An air filter regulator of 0.45 kg has to hang beside the beam of a moulding-shop robot, where fitters set its pressure by hand and sometimes lean on it; allow for 100 N downward. The beam's side is a vertical steel face, flat from 12 to 68 mm above its lower edge, with two M5 threads 48 mm apart at 50 mm, and the regulator's axis stands midway between them and 50 mm out from that face, with its 53 mm square top 18 mm above the beam's lower edge, a 30 mm knob rising 50 mm from it, and two M4 threads 40 mm apart, 20 mm beyond the axis. The yearly need is 300.

One bend gives both faces that the job needs: an upright against the beam and a shelf from which the regulator hangs. I cut it by laser from 3 mm DC01, bend it, tumble it and powder coat it.

The upright is 46 mm high, from 18 to 64 mm above the beam's lower edge, so it stays on the flat of the face. The shelf runs 79 mm out and covers the regulator's top. Both are 66 mm wide, which leaves metal outside the screws.

The knob comes up through a 34 mm hole, with 2 mm free all round, so the pressure is set from above while the bowl hangs free below.

A 100 N push on the regulator acts 47 mm from the upright's outer face: 4,700 / (66 x 3² / 6) = 47 MPa at the bend. Mild sheet carries that without a gusset, and the regulator's own 4.4 N hardly counts.

The part in build123d (millimetres):

```python
"""Regulator bracket, where it stands on the robot: the beam's side face is at x = 80 and its lower edge at z = 248; the regulator's axis is at x = 130, y = 170, and z points up."""

import math
from types import SimpleNamespace as Sizes
from typing import NamedTuple
from build123d import *

X, Y, Z = Vector(1, 0, 0), Vector(0, 1, 0), Vector(0, 0, 1)
CUT = Mode.SUBTRACT
CLEARANCE = {3: 3.4, 4: 4.5, 5: 5.5, 6: 6.6, 8: 9, 12: 13.5}  # ISO 273, medium
COUNTERBORE = {3: 6.5, 4: 8, 5: 10, 6: 11, 12: 20}


class Screws(NamedTuple):
    """A pattern of screws: the spots on which their heads bear, the way they point, and what they pass before their thread."""
    d: int
    length: float
    way: Vector
    spots: list
    grip: float
    kind: str = "ISO4762"


def grid(xs, ys, zs):
    xs, ys, zs = (v if isinstance(v, (list, tuple)) else [v] for v in (xs, ys, zs))
    return [(x, y, z) for x in xs for y in ys for z in zs]


def both(half, middle=0):
    return (middle - half, middle + half)


BEAM = Sizes(w=160, h=80, wall=8, r=12, y=(-1470, 270), z=248)
BEAM_TOP = BEAM.z + BEAM.h
REGULATOR = Sizes(x=130, y=170, top=266, w=53, h=51, bowl=44, bowl_l=97, knob=30, knob_l=50, bracket=3, outlets=both(9), fitting=14)
REGULATOR_BRACKET_SCREWS = Screws(5, 10, -X, grid(BEAM.w / 2 + REGULATOR.bracket, both(24, REGULATOR.y), 298), REGULATOR.bracket)
REGULATOR_SCREWS = Screws(4, 10, -Z, grid(REGULATOR.x + 20, both(20, REGULATOR.y), REGULATOR.top + REGULATOR.bracket), REGULATOR.bracket)


def outline(plane, corners):
    """A sketch through corners (u, v) or (u, v, radius)."""
    with BuildSketch(plane) as sketch:
        Polygon(*[c[:2] for c in corners], align=None)
        for u, v, *radius in corners:
            if radius and radius[0]:
                fillet(sketch.vertices().sort_by_distance((u, v, 0))[0], radius[0])
    return sketch.sketch


def prism(axis, span, corners, mode=Mode.ADD):
    """An outline in the two other axes (in the order x, y, z), extruded over span."""
    plane, way = {"x": (Plane.YZ, X), "y": (Plane.XZ, Y), "z": (Plane.XY, Z)}[axis]
    extrude(outline(plane.offset(plane.z_dir.dot(way) * min(span)), corners), abs(span[1] - span[0]), dir=way, mode=mode)


def bent(face, t, r=None):
    """The section of a bent sheet: face is one side of it, and the metal lies to its left. r: the inside radius, or one for each bend."""
    points = [Vector(*p) for p in face]
    ways = [(b - a).normalized() for a, b in zip(points, points[1:])]
    normals = [Z.cross(way) * math.copysign(1, t) for way in ways]
    radii = r if isinstance(r, tuple) else [r or abs(t)] * len(points)
    near, far = [tuple(points[0])[:2]], [tuple(points[0] + normals[0] * abs(t))[:2]]
    for point, n, m, way, radius in zip(points[1:], normals, normals[1:], ways[1:], radii):
        outside = way.dot(n) > 0
        near.append((*tuple(point)[:2], radius + abs(t) * outside))
        far.append((*tuple(point + (n + m) * (abs(t) / (1 + n.dot(m))))[:2], radius + abs(t) * (not outside)))
    return [*near, tuple(points[-1])[:2], tuple(points[-1] + normals[-1] * abs(t))[:2], *far[::-1]]


def rod(spots, way, d, length, start=0.0, mode=Mode.ADD):
    """A cylinder from each spot along way."""
    with Locations(*[Plane(Vector(spot) + way * start, z_dir=way).location for spot in spots]):
        Cylinder(d / 2, length, align=(Align.CENTER, Align.CENTER, Align.MIN), mode=mode)


def drill(spots, way, d, depth, start=0.0):
    rod(spots, way, d, depth, start, CUT)


def clear(screws, sunk=0.0):
    """Clearance holes, with counterbores if the heads are sunk."""
    drill(screws.spots, screws.way, CLEARANCE[screws.d], screws.grip + 1, -0.5)
    if sunk:
        drill(screws.spots, -screws.way, COUNTERBORE[screws.d], sunk + 0.5)


wall = BEAM.w / 2
with BuildPart() as bracket:
    prism("y", both(33, REGULATOR.y), bent([(wall, BEAM_TOP - 16), (wall, REGULATOR.top), (REGULATOR.x + 29, REGULATOR.top)], REGULATOR.bracket))
    drill([(REGULATOR.x, REGULATOR.y, REGULATOR.top)], Z, REGULATOR.knob + 4, REGULATOR.bracket)
    clear(REGULATOR_BRACKET_SCREWS)
    clear(REGULATOR_SCREWS)

result = bracket.part
```
